Small valves and sensor amplifiers ride in a covered box above a robot's elbow; this piece is the box's floor and its two end walls. It rests on a machined pad of the arm. Two M6 spacers, 115 mm long and 126 mm apart along the box's centreline, stand on it and screw through it into the pad. They lie 31 mm to one side and 95 mm to the other of the box's middle. A hood rests on the spacers and brings the top and both long sides; it is 226 mm long and 172.2 mm wide inside. The box moves with the arm, among weld dust. 40 are needed a year.

Floor and two ends make a U, so one blank with two folds does it, without welds or corner joints. I use 1.9 mm 5052-H32, which bends over a radius of its own thickness and adds little weight to the arm.

The U is 226 mm between the outsides of its ends, flush with the hood. It is 171.6 mm wide, 0.3 mm less than the hood on each side, so the hood slips over it. The end walls rise 115 mm from the underside. The hood's top lies 116.9 mm up, on the spacers, so the walls stay 1.9 mm below it and the spacers alone carry the hood. That leaves a slit 1.9 mm high over each end wall, where weld dust would reach the amplifiers. So a strip of soft foam, 3 mm thick and 10 mm wide, is stuck under the hood's top along each end at fitting; the wall squeezes it by 1.1 mm, which closes the slit.

Two 6.6 mm holes let the spacers' M6 studs through, so the spacers clamp the floor to the pad and no other screws are needed. The blank is laser cut, folded and painted.

With the spacers' holes alone, the tray would have no way in for the valves' hoses and the amplifiers' cables, and nothing to hold either device. So it has two 20.5 mm holes for M20 glands in the end wall that is farther from its spacer, 60 mm up and 40 mm to each side of the centreline. The floor has two 4.5 mm holes for a mounting rail, 100 mm apart and 45 mm off the centreline, where their screws clear the pad. The rail's nuts lie under the floor, so it is screwed on before the tray goes on the arm.

The model, in CadQuery:

```python
"""Box tray."""

import cadquery as cq

M4_CLEAR, M6_CLEAR = 4.5, 6.6
BOX_X0, BOX_X1, BOX_Y1 = -38, 188, 88
BOX_POSTS = [(44, 0), (170, 0)]
BOX_T, BOX_POST_L, BOX_MID = 1.9, 115, (BOX_X0 + BOX_X1) / 2
BOX_INSIDE = BOX_Y1 - BOX_T - 0.3
RAIL_HOLES = [(45, -50), (45, 50)]  # for the mounting rail, clear of the pad
GLAND_HOLES = [(-40, 60), (40, 60)]  # M20 glands for hoses and cables
GLAND_D = 20.5

# The end walls stop short of the hood's top; foam strips, stuck under it at fitting, close the slits
width = BOX_X1 - BOX_X0
half = width / 2

inside = (
    cq.Workplane("XY", origin=(0, 0, BOX_T))
    .box(2 * BOX_INSIDE + 20, width - 2 * BOX_T, BOX_POST_L, centered=(True, True, False))
    .edges("|X and <Z")
    .fillet(BOX_T)
)
web_holes = (
    cq.Workplane("XY")
    .pushPoints([(0, BOX_MID - x) for x, y in BOX_POSTS])
    .circle(M6_CLEAR / 2)
    .extrude(BOX_T)
)
rail_holes = cq.Workplane("XY").pushPoints(RAIL_HOLES).circle(M4_CLEAR / 2).extrude(BOX_T)
gland_holes = (
    cq.Workplane("XZ", origin=(0, half, 0))
    .pushPoints(GLAND_HOLES)
    .circle(GLAND_D / 2)
    .extrude(2 * BOX_T)
)

result = (
    cq.Workplane("XY")
    .box(2 * BOX_INSIDE, width, BOX_POST_L, centered=(True, True, False))
    .edges("|X and <Z")
    .fillet(2 * BOX_T)
    .cut(inside)
    .cut(web_holes)
    .cut(rail_holes)
    .cut(gland_holes)  # only in the end wall farther from its spacer
)
```
